- The hub joins a mirror's half-circle yoke to the top of its column and passes two leads between them.
- Datum: the column's top face, z = 0, on the vertical axis.
- Column: bore 14 mm, 8 mm deep; flat end face out to 19.4 mm diameter.
- Clamp: an M10 × 1 threaded tube rises to z = 5 and pulls down with 4 kN.
- Yoke: steel tube, 9.525 mm outside, bent to a centreline radius of 134 mm. It passes through the hub, its lowest centre at z = 14, and is brazed in.
- Leads: two, 1.2 mm over insulation, go from the threaded tube into a 5 mm hole in the yoke's underside, through a rubber sleeve.
- Room: the turning head needs everything above z = 25.
- Load: 100 N in any direction at z = 148.
- Visible, in damp rooms. Quantity: 50,000 a year.

Every feature is round or drilled, so the hub is turned from C360 brass bar, which also brazes and plates well. The body is 19 mm across and 21 mm high, with a top crowned by 0.4 mm. A neck of 13.8 × 5 mm centres it in the column.

The M10 × 1 thread starts at the neck's end, so the tube engages over 10 mm. Above the thread a 5 mm hole leads the wires into the yoke.

The cross hole is 9.7 mm, for a mean braze gap of 0.09 mm. The bent tube rises 0.34 mm between the hub's middle and its side, more than a straight hole of that size allows. The hole is therefore drilled from both sides, each half leaning 2° to follow the curve. The gap then stays between about 0.05 and 0.13 mm. About 2.2 mm of brass remains above the hole in the middle.

CAD program (OpenSCAD, mm):

```openscad
// Hub.

$fn = 96;

PLAY = 0.2;
CHAMFER = 0.3;
STEM_TOP = 171;
HUB_D = 19;
HUB_H = 21;
HUB_CROWN = 0.4;
HUB_SEAT_D = 14;  // the hub's neck centres it in the stem
HUB_NECK_L = 5;
HUB_THREAD = 6.5;
HUB_FLOOR = 8;
HUB_NECK_D = HUB_SEAT_D - PLAY;
LAMP_D = 10;
LAMP_PITCH = 1;
AXIS_Z = 319;
YOKE_R = 134;
WIRE_HOLE = 5;
BRAZE_D = 9.7;
CROSS_Z = AXIS_Z - YOKE_R - STEM_TOP - pow(HUB_D, 2) / (64 * YOKE_R);
CROSS_LEAN = HUB_D / (4 * YOKE_R) * 180 / PI;

r = HUB_D / 2;
edge = HUB_H - HUB_CROWN;
rim = r - CHAMFER;
crown_r = (pow(rim, 2) + pow(HUB_CROWN, 2)) / (2 * HUB_CROWN);
crown_angle = asin(rim / crown_r);
crown_steps = 12;
neck_r = HUB_NECK_D / 2;
eps = 0.01;

module body() {
    crown = [
        for (i = [crown_steps:-1:0])
            let (a = crown_angle * i / crown_steps)
                [crown_r * sin(a), HUB_H - crown_r + crown_r * cos(a)]
    ];
    rotate_extrude()
        polygon(concat(
            [
                [0, -HUB_NECK_L],
                [neck_r - CHAMFER, -HUB_NECK_L],
                [neck_r, CHAMFER - HUB_NECK_L],
                [neck_r, 0],
                [r - PLAY, 0],
                [r, PLAY],
                [r, edge - CHAMFER]
            ],
            crown
        ));
}

// bore from the foot of the neck up to z = top
module bore(d, top) {
    translate([0, 0, -HUB_NECK_L - eps])
        cylinder(d = d, h = HUB_NECK_L + top + eps);
}

module half_space() {
    translate([0, -2 * HUB_D, -2 * HUB_D])
        cube([HUB_D, 4 * HUB_D, 4 * HUB_D]);
}

// each half follows the tube: braze gap 0.05 to 0.13
module half_cross() {
    intersection() {
        translate([0, 0, CROSS_Z])
            rotate([0, 90 - CROSS_LEAN, 0])
                cylinder(d = BRAZE_D, h = 2 * HUB_D, center = true);
        half_space();
    }
}

module hub() {
    difference() {
        body();
        bore(WIRE_HOLE, CROSS_Z);
        bore(LAMP_D - LAMP_PITCH, HUB_FLOOR);
        bore(LAMP_D, HUB_THREAD);
        half_cross();
        mirror([1, 0, 0]) half_cross();
    }
}

hub();
```
